- Left shell of a plush robot cat's body case; carries neck, tail, cell and boards. 20,000 a year, indoors.
- Datum: x left from the middle plane, (y, z) rearward and up from the floor.
- Right shell meets it at x = 0 and brings the heads of 2.6 mm screws.
- Neck collar, 39 across: axis through (-108, 118), leaning 30° forward; bears 20 to 39 below that point, turns ±35°. Head takes 100 N sideways.
- Tail rod, hub 12, journal 9: axis through (188, 65), rising 30° rearward; its step, 35 ahead of that point, takes 90 N.
- Two gearboxes, 21.2 thick, centred 56.6 down the neck's axis and 57.6 ahead on the tail's.
- Main board: holes ±40, ±21 about (40, 71), seat x = 31.6. Port board: holes (6, 30.2), (-30, 30.2), seat x = 3.2.
- Cell 18.6 x 68 along y at (75, 30). Its cover: holes (34.5, 30), (115.5, 30), seat x = 22.2.
- Three leads, 0.9 thick, from touch electrodes under the coat enter at the parting: (46, 106), (-113.6, 47.8), (-94, 32).
- Floor openings: plug 18 x 7.4 at y = -22, switch 9 x 8 at y = -4.
- Coat inside: x = 73 on the flanks, but 48 where the hind legs nest in it, at z = 21 from y = 42 to 108.

Two bearings cut by the middle plane and many seats facing it call for one deep shell with everything pointing along x. I mould it in ABS, which is tough and keeps its size, with 2 mm walls and 1° of draft, 45 mm deep.

The neck's journal is a 39.4 mm bore in a turret with a 3.2 mm wall. A sideways push on the head spreads the two halves, so the turret has its own two screw lugs besides the six screws round the rim. The tail's guide steps from 12.4 to 9.4 mm; with the other shell it takes the pull at about 3 MPa. A rib braces it on the rump.

Thin ribs, flared at their mouths, hold the gearboxes. Walls round the cell form a bay. The rim and port-board bosses have threads 8 mm deep and are hollow behind them, so that no thick lump sinks the outside. Three of the main board's holes end at x = 43. The fourth, at (80, 92), stops at x = 40: at 43 it would end only 0.1 mm under the rounded outside and break through, and at 40 it leaves 2.8 mm. An 8 mm screw through the 1.6 mm board reaches x = 38. A 1.5 mm lip aligns the shells.

The model, in CadQuery:

```python
"""Left trunk half. Carries the boards and the cell's bay, and takes the screws' threads."""

import math
import cadquery as cq

NECK_Y, NECK_Z = -108, 118          # the turn and nod axes cross here
NECK_LEAN = 30                      # the turn axis leans forward, so the head rolls as it turns
TURN_RANGE = 30
OVERRUN = 5                         # the neck's stops lie this far beyond the ranges that the controller uses
TAIL_ROOT, TAIL_DROP = 230, 194     # root of the tail, behind and below the neck in the neck's frame
NECK = cq.Location((0, NECK_Y, NECK_Z), (1, 0, 0), NECK_LEAN)       # Z is the turn axis, Y is parallel to the tail axis
TAIL = NECK * cq.Location((0, TAIL_ROOT, -TAIL_DROP))               # Y is the tail axis
FAR = 600
DRAFT, SHELL_DRAFT = 0.6, 1
WALL, RIB, LIP = 2, 1.3, 1.5
PLAY = 0.1
PILOT = 2.1                         # for thread-forming screws of 2.6
BOSS = 5.5
WELL, WELL_BOSS = 5.4, 8.2          # the counterbore for a head, and the boss round it
THREAD_FLOOR = 8
FUNNEL = 0.6                        # chamfer where a piece has to find its way unseen
MODULE = 0.5
PINION_TEETH, WORM_WHEEL_TEETH, WHEEL_TEETH, OUTPUT_TEETH = 12, 28, 34, 48   # neck 899 : 1, tail 112 : 1
WORM_D = 5
WORM_AHEAD = 13.5
MOTOR_LENGTH = 25
TERMINAL_WINDOW = 7.6
CASE_ROOM = 9
CASE_WALL = 1.6
CASE_CORNER = 4.2
CASE_HALF = CASE_ROOM + CASE_WALL
SHAFT_END = 20
ROD_HUB_D = 12
ROD_JOURNAL_D = 9
GUIDE_END = 42
GUIDE_RIB = 22


def polar(radius, degrees, about=(0, 0)):
    return about[0] + radius * math.cos(math.radians(degrees)), about[1] + radius * math.sin(math.radians(degrees))


MESH_IN = 0.1                       # the pins stand this much closer, since the load pushes the gears apart by their play
OUTPUT_CENTRES, STAGE_CENTRES = (MODULE * (teeth + PINION_TEETH) / 2 - MESH_IN for teeth in (OUTPUT_TEETH, WHEEL_TEETH))
WORM_CENTRES = (MODULE * WORM_WHEEL_TEETH + WORM_D) / 2
THIRD_WAY, SECOND_WAY, FIRST_WAY, TAIL_WAY = 190, 145, 85, 120              # from each gear to the next faster one
THIRD = polar(OUTPUT_CENTRES, THIRD_WAY)
SECOND = polar(STAGE_CENTRES, SECOND_WAY, THIRD)
FIRST = polar(STAGE_CENTRES, FIRST_WAY, SECOND)
TAIL_FIRST = polar(OUTPUT_CENTRES, TAIL_WAY)
OUTPUT_BAY, WHEEL_BAY, WORM_WHEEL_BAY, MOTOR_BAY = 14.6, 11.1, 9.8, 13.8    # from these axes to the outside of the case
MOTOR_END = WORM_AHEAD + MOTOR_LENGTH + 2 * PLAY + CASE_WALL
NECK_RIGHT, NECK_LEFT, NECK_TOP = FIRST[0] + MOTOR_END - CASE_CORNER, SECOND[0] - WHEEL_BAY + CASE_CORNER, FIRST[1] + WORM_CENTRES + MOTOR_BAY - CASE_CORNER
TAIL_RIGHT, TAIL_LEFT, TAIL_TOP = TAIL_FIRST[0] + MOTOR_END - CASE_CORNER, TAIL_FIRST[0] - WORM_WHEEL_BAY + CASE_CORNER, TAIL_FIRST[1] + WORM_CENTRES + MOTOR_BAY - CASE_CORNER
NECK_CASE_SCREWS = [(NECK_RIGHT, 10.2), (NECK_LEFT, NECK_TOP), (-29, -7.8)]
TAIL_CASE_SCREWS = [(TAIL_RIGHT, 8), (TAIL_LEFT, TAIL_TOP), (TAIL_LEFT, CASE_CORNER - OUTPUT_BAY + 1)]
NECK_CASE = [(0, 0, OUTPUT_BAY), *((*p, CASE_CORNER) for p in (NECK_CASE_SCREWS[0], (NECK_RIGHT, NECK_TOP), NECK_CASE_SCREWS[1])), (*SECOND, WHEEL_BAY), (*NECK_CASE_SCREWS[2], CASE_CORNER)]
TAIL_CASE = [(0, 0, OUTPUT_BAY), *((*p, CASE_CORNER) for p in (TAIL_CASE_SCREWS[0], (TAIL_RIGHT, TAIL_TOP), *TAIL_CASE_SCREWS[1:]))]
TURN_DROP, TAIL_BACK = 56.6, 172.4                                          # places of the two gearboxes in the neck's frame
TURN_BOX = NECK * cq.Location(cq.Plane((0, 0, -TURN_DROP), (-1, 0, 0), (0, 0, -1)))
TAIL_BOX = NECK * cq.Location(cq.Plane((0, TAIL_BACK, -TAIL_DROP), (1, 0, 0), (0, -1, 0)))
COLLAR_R = 19.5
COLLAR_TOP = -20
DECK_R = 24.5
JOURNAL_PLAY = 0.2
TAB_WIDTH = 12
TAB_Z = -23.4
TURRET_WALL, LUG_D, TURRET_LUGS = 3.2, 6, [(side * 26.3, -28) for side in (1, -1)]
CRADLE_RIB = 1.6
CRADLE_GRIP = 9
TRUNK_HALF, TRUNK_R, TRUNK_EDGE, TRUNK_FLOOR = 45, 22, 19, 4.5
NECK_FACET, TAIL_FACET = -36, 190   # in the neck's frame


def from_neck(y, z):
    return (NECK * cq.Location((0, y, z))).toTuple()[0][1:]


TRUNK_CASE = [(*centre, TRUNK_R) for centre in (
    (-45, TRUNK_FLOOR + TRUNK_R), (from_neck(TAIL_FACET - TRUNK_R, -202.7)[0], TRUNK_FLOOR + TRUNK_R), from_neck(TAIL_FACET - TRUNK_R, -140),
    from_neck(42, NECK_FACET - TRUNK_R), from_neck(-18, NECK_FACET - TRUNK_R))]
TRUNK_SCREWS = [(-102, 55), (-14, 98), (104, 88), (122, 16), (24, 16), (-52, 22)]
MAIN_AT = (31.6, 40, 71)
MAIN_HOLES = [(x, y) for x in (-40, 40) for y in (-21, 21)]
PORT_AT = (3.2, -12, 21.2)
PORT_HOLES = [(-18, 9), (18, 9)]
USB_X, USB_WINDOW, SWITCH_X, SWITCH_WINDOW = 10, (18, 7.4), -8, (9, 8)      # the window takes a USB-C plug's body, and shows the charge lamp beside it
CELL_AT = (75, 30)
BAY = (70, 19.4)
BAY_RIM = 22.2
CELL_SCREW_Y = 40.5
LEAD_NOTCH, LEAD_Z = (3.6, 8), 5.8
LEAD_WINDOW = 2.4
TOUCH_LEADS = {"back": (46, 106), "chest": (-113.6, 47.8), "underarm": (-94, 32)}      # where the leads of the touch electrodes under the coat enter the case
MAIN = cq.Plane(MAIN_AT, (0, -1, 0), (-1, 0, 0))
PORT = cq.Plane(PORT_AT, (0, -1, 0), (-1, 0, 0))
XY = cq.Plane.named("XY")
SIDE = cq.Plane.named("YZ")         # (y, z) lie in it, and its normal is +X


def post(at, d, tip, root, draft=DRAFT, plane=XY):
    """A boss or a core pin along the plane's normal, d across at its tip and growing toward its root."""
    length = abs(root - tip)
    base, way = plane.toWorldCoords((*at, tip)), plane.zDir * math.copysign(1, root - tip)
    if not draft:
        return cq.Solid.makeCylinder(d / 2, length, base, way)
    return cq.Solid.makeCone(d / 2, d / 2 + length * math.tan(math.radians(draft)), length, base, way)


def bore(at, d, start, end, plane=XY):
    return post(at, d, start, end, 0, plane)


def pilot(at, mouth, end):
    """The cored hole for a thread-forming screw, which narrows from its mouth."""
    return post(at, PILOT + PLAY - 2 * abs(end - mouth) * math.tan(math.radians(DRAFT)), end, mouth, plane=SIDE)


def rib(x, y, tip, root, draft=DRAFT):
    """A rib along the side plane's normal, between those limits at its tip and growing toward its root."""
    width, height = abs(x[1] - x[0]), abs(y[1] - y[0])
    grown = 2 * abs(root - tip) * math.tan(math.radians(draft))
    return (
        cq.Workplane(SIDE)
        .workplane(offset=tip)
        .center(sum(x) / 2, sum(y) / 2)
        .rect(width, height)
        .workplane(offset=root - tip)
        .rect(width + grown, height + grown)
        .loft(ruled=True)
        .val()
    )


def about(middle, width):
    return middle - width / 2, middle + width / 2


def belt(plane, circles, inset=0.0):
    """The outline of a belt laid anticlockwise round the circles (x, y, radius)."""
    ways = [math.degrees(math.atan2(b[1] - a[1], b[0] - a[0]) - math.acos((a[2] - b[2]) / math.dist(a[:2], b[:2]))) for a, b in zip(circles, circles[1:] + circles[:1])]
    arcs = [[polar(r - inset, start + (end - start) % 360 * share, (x, y)) for share in (0, 0.5, 1)] for (x, y, r), start, end in zip(circles, ways[-1:] + ways, ways)]
    outline = cq.Workplane(plane).moveTo(*arcs[-1][2])
    for start, middle, end in arcs:
        outline = outline.lineTo(*start).threePointArc(middle, end)
    return outline.close()


def group(shapes):
    return cq.Workplane().newObject(list(shapes))


def within(parts, limit):
    return [solid for part in parts for solid in part.intersect(limit).Solids()]


HUB_END = SHAFT_END + PLAY + WALL
ROD_AXIS = cq.Plane((0, TAIL_BACK - TAIL_ROOT, 0), (0, 0, 1), (0, 1, 0))    # levels in it are distances behind the gearbox's middle
GUIDE = TAIL * cq.Location(ROD_AXIS)


def gearbox_room(outline):
    depth = CASE_HALF + PLAY
    return belt(XY, outline, -PLAY).extrude(2 * depth).translate((0, 0, -depth)).val()


def trunk_body(inset):
    """The left half of the trunk case, solid, that far under its outside."""
    return (
        belt(SIDE, TRUNK_CASE, inset)
        .extrude(TRUNK_HALF - inset, taper=SHELL_DRAFT)
        .faces(">X")
        .edges()
        .fillet(TRUNK_EDGE - inset)
        .val()
    )


MID_WALL = trunk_body(WALL / 2)     # ribs and bosses end in the middle of the wall


def trunk_cradle(outline, place, hand, levels, horn, grip, leads=()):
    """The ribs that hold one side of a gearbox: at those levels across it, with horns so wide and flared at their tips, and one along it, with a gap for the motor's leads."""
    tip = hand * (max(hand * x + r for x, _, r in outline) - grip)
    space = gearbox_room(outline)
    mouths = [rib(about(y, 4), about(0, 2 * CASE_HALF), tip + hand * 3, tip, 20) for y in levels]
    ribs = [rib(about(y, RIB), about(0, 2 * (CASE_HALF + horn)), tip, hand * TRUNK_HALF).cut(*mouths).cut(space) for y in levels]
    along = rib((-OUTPUT_BAY - 3, max(y + r for _, y, r in outline) + 4), about(7.5, RIB), tip, hand * TRUNK_HALF)
    for y in leads:
        along = along.cut(rib(about(y, TERMINAL_WINDOW), about(0, 2 * CASE_HALF), hand * (TRUNK_HALF + 1), 0))
    ribs.append(along.cut(space))
    return group(within([part.moved(place) for part in ribs], MID_WALL))


def on_board(place, at):
    return place.toWorldCoords(at).toTuple()[1:]


def turret():
    return bore((0, 0), 2 * (COLLAR_R + JOURNAL_PLAY + TURRET_WALL), NECK_FACET - WALL - 1, COLLAR_TOP - PLAY / 2).moved(NECK)


def turret_lugs():
    """The flanges and bosses by which two screws draw the turret's halves together."""
    flanges = [rib((math.copysign(COLLAR_R, y), y + math.copysign(LUG_D / 2 - 1, y)), (NECK_FACET - 2 * WALL, z + LUG_D / 3), WALL, 0) for y, z in TURRET_LUGS]
    bosses = [post(at, LUG_D, THREAD_FLOOR + RIB, 0, plane=SIDE) for at in TURRET_LUGS]
    webs = [rib((math.copysign(COLLAR_R, y), y), about(z, WALL), THREAD_FLOOR, 0) for y, z in TURRET_LUGS]
    return [solid.moved(NECK) for solid in flanges + bosses + webs]


def tail_guide(wall, past=0.0):
    """The long boss in which the tail's rod turns, wider round its hub; with no wall, its bore."""
    start = TAIL_FACET - TAIL_BACK - WALL - 1
    hub = bore((0, 0), ROD_HUB_D + 2 * (JOURNAL_PLAY + wall), start, HUB_END + PLAY + wall)
    journal = bore((0, 0), ROD_JOURNAL_D + 2 * (JOURNAL_PLAY + wall), start, GUIDE_END + past)
    return hub.fuse(journal).clean().moved(GUIDE)


def guide_rib():
    """Braces half of the guide on the rump."""
    root, foot = TAIL_FACET - TAIL_ROOT - 1, ROD_JOURNAL_D / 2 + 1
    corners = [(foot, root), (GUIDE_RIB, root), (foot, TAIL_BACK - TAIL_ROOT + GUIDE_END - 1)]
    web = cq.Workplane(origin=(0, 0, -WALL)).polyline(corners).close().extrude(2 * WALL)
    return web.intersect(group([rib((-FAR, FAR), about(0, CRADLE_RIB), GUIDE_RIB, 0)])).val().moved(TAIL)


def neck_bore():
    return bore((0, 0), 2 * (COLLAR_R + JOURNAL_PLAY), NECK_FACET - 2 * WALL, FAR).moved(NECK)


def trunk_openings():
    """The neck's journal with the notches for its stops, the tail's guide, the windows for plug and switch, and the notches for the electrodes' leads."""
    swing = math.radians(TURN_RANGE + OVERRUN)
    stops = [rib(about(0, 2 * COLLAR_R * math.sin(swing) + TAB_WIDTH * math.cos(swing) - 2 * PLAY), (TAB_Z - 4 * PLAY, COLLAR_TOP + 1), side * DECK_R, 0).moved(NECK) for side in (1, -1)]
    funnel = post((0, 0), ROD_JOURNAL_D + 2 * JOURNAL_PLAY - 2 * PLAY, GUIDE_END - FUNNEL - PLAY, GUIDE_END, 45).moved(GUIDE)
    windows = [
        cq.Workplane(origin=(0, PORT_AT[1] - x, 0)).box(size[1], size[0], TRUNK_FLOOR + 2 * WALL, centered=(True, True, False)).val()
        for x, size in ((USB_X, USB_WINDOW), (SWITCH_X, SWITCH_WINDOW))
    ]
    notches = [bore(at, 3 * WALL, -LEAD_WINDOW / 2 - 0.5, LEAD_WINDOW / 2, SIDE) for at in TOUCH_LEADS.values()]
    return group([neck_bore(), *stops, tail_guide(0, 1), funnel, *windows, *notches])


def trunk_half():
    left = cq.Workplane().box(FAR, 2 * FAR, 2 * FAR, centered=(False, True, True)).val()
    lip = belt(SIDE, TRUNK_CASE, (WALL + PLAY) / 2).extrude(-LIP).cut(belt(SIDE, TRUNK_CASE, WALL).extrude(-LIP))
    return (
        cq.Workplane(obj=trunk_body(0))
        .union(group([*within([turret(), tail_guide(WALL)], left), *turret_lugs(), guide_rib()]))
        .cut(group([trunk_body(WALL)]))
        .union(lip)
        .cut(trunk_openings())
        .union(group(within([post(at, WELL_BOSS, 0, TRUNK_HALF, plane=SIDE) for at in TRUNK_SCREWS], MID_WALL)))
        .union(trunk_cradle(NECK_CASE, TURN_BOX, -1, (13, 33), 3.2, CRADLE_GRIP))
        .union(trunk_cradle(TAIL_CASE, TAIL_BOX, 1, (8, 31.5), 5.6, CRADLE_GRIP - 2, [TAIL_FIRST[1] + WORM_CENTRES]))
    )


PORT_SCREWS = [on_board(PORT, at) for at in PORT_HOLES]
MAIN_SCREWS = [on_board(MAIN, at) for at in MAIN_HOLES]
CELL_SCREWS = [(CELL_AT[0] + end * CELL_SCREW_Y, CELL_AT[1]) for end in (1, -1)]
TURRET_SCREWS = [from_neck(*at) for at in TURRET_LUGS]
INSIDE = TRUNK_HALF - WALL
MAIN_ENDS = (INSIDE, 40, INSIDE, INSIDE)        # where the main board's pilot holes end; the second, at (80, 92), lies under the rounded edge

bay = about(CELL_AT[0], BAY[0]), about(CELL_AT[1], BAY[1])
walls = rib(about(CELL_AT[0], BAY[0] + 2 * RIB), about(CELL_AT[1], BAY[1] + 2 * RIB), BAY_RIM, TRUNK_HALF).cut(
    rib((bay[0][0] + 0.2, bay[0][1] - 0.2), (bay[1][0] + 0.2, bay[1][1] - 0.2), TRUNK_HALF + 1, BAY_RIM - 1))
bosses = [post(at, d, tip, TRUNK_HALF, plane=SIDE)
          for spots, d, tip in ((PORT_SCREWS, WELL_BOSS, PORT_AT[0]), (MAIN_SCREWS, BOSS, MAIN_AT[0]), (CELL_SCREWS, BOSS, BAY_RIM))
          for at in spots]
half = trunk_half().union(group(within([walls, *bosses], MID_WALL)))

for spots, tip in ((TRUNK_SCREWS, 0), (PORT_SCREWS, PORT_AT[0])):
    half = half.cut(group(cut for at in spots for cut in (pilot(at, tip, tip + THREAD_FLOOR), post(at, WELL, tip + THREAD_FLOOR, TRUNK_HALF, plane=SIDE))))
half = half.cut(group([pilot(at, MAIN_AT[0], end) for at, end in zip(MAIN_SCREWS, MAIN_ENDS)] + [pilot(at, BAY_RIM, INSIDE) for at in CELL_SCREWS]))
half = half.cut(group(pilot(at, 0, THREAD_FLOOR) for at in TURRET_SCREWS))
half = half.cut(group([rib(about(bay[0][0], 4), about(CELL_AT[1] + LEAD_Z, LEAD_NOTCH[0]), BAY_RIM + LEAD_NOTCH[1], BAY_RIM)]))

result = half
```
